Chain sprockets sit on splined shaft ends and must not creep off. One M16 screw in the shaft's end holds each of them, through this part.

- The sprocket's hub is at least 76 mm across. Its splined bore opens to 50 mm at the face.
- The shaft ends 1 mm below the hub's face.
- Chain plates pass beside the hub face, no nearer than 45 mm to the axis.
- A chain one degree out of line pushes the sprocket sideways with 16.3 kN × sin 1° = 0.3 kN at peak.
- The nearest wall is 60 mm from the hub face.
- It turns with the shaft inside a closed hull, among chain oil.
- Each vehicle has six such shaft ends, which makes 300 a year.

The part has to bridge a 50 mm opening and reach solid hub face, yet stay inside the chain. A disc 68 mm across overlaps the hub by about 8.5 mm all round after its 0.5 mm chamfer. It ends 11 mm short of the chain plates.

The hole is 17.5 mm for the M16 screw. Thickness is 6 mm, ample for 0.3 kN. It would not be ample for the full preload of an M16 screw: the disc would dish into the 1 mm gap over the shaft's end. The screw is therefore only set snug and secured with threadlocker.

C45 bar is turned, parted and faced, which gives two flat sides without any tooling. Blackening and oil suit a part that lives in chain oil. One size serves all six shaft ends.

The model, in OpenSCAD:

```openscad
// End washer.

$fn = 96;

CLEAR = [[3, 3.4], [4, 4.5], [5, 5.5], [6, 6.6], [8, 9], [10, 11], [12, 13.5], [16, 17.5]];
LEAD = 0.5;  // chamfer on every turned edge
END_SCREW = 16;
WASHER_D = 68;
WASHER_T = 6;

// The half section of a ring, with a lead-in chamfer on each corner.
module half_section(d, bore, t) {
    outer = d / 2;
    inner = bore / 2;
    polygon([
        [inner + LEAD, 0],
        [outer - LEAD, 0],
        [outer, LEAD],
        [outer, t - LEAD],
        [outer - LEAD, t],
        [inner + LEAD, t],
        [inner, t - LEAD],
        [inner, LEAD]
    ]);
}

rotate_extrude()
    half_section(WASHER_D, lookup(END_SCREW, CLEAR), WASHER_T);
```
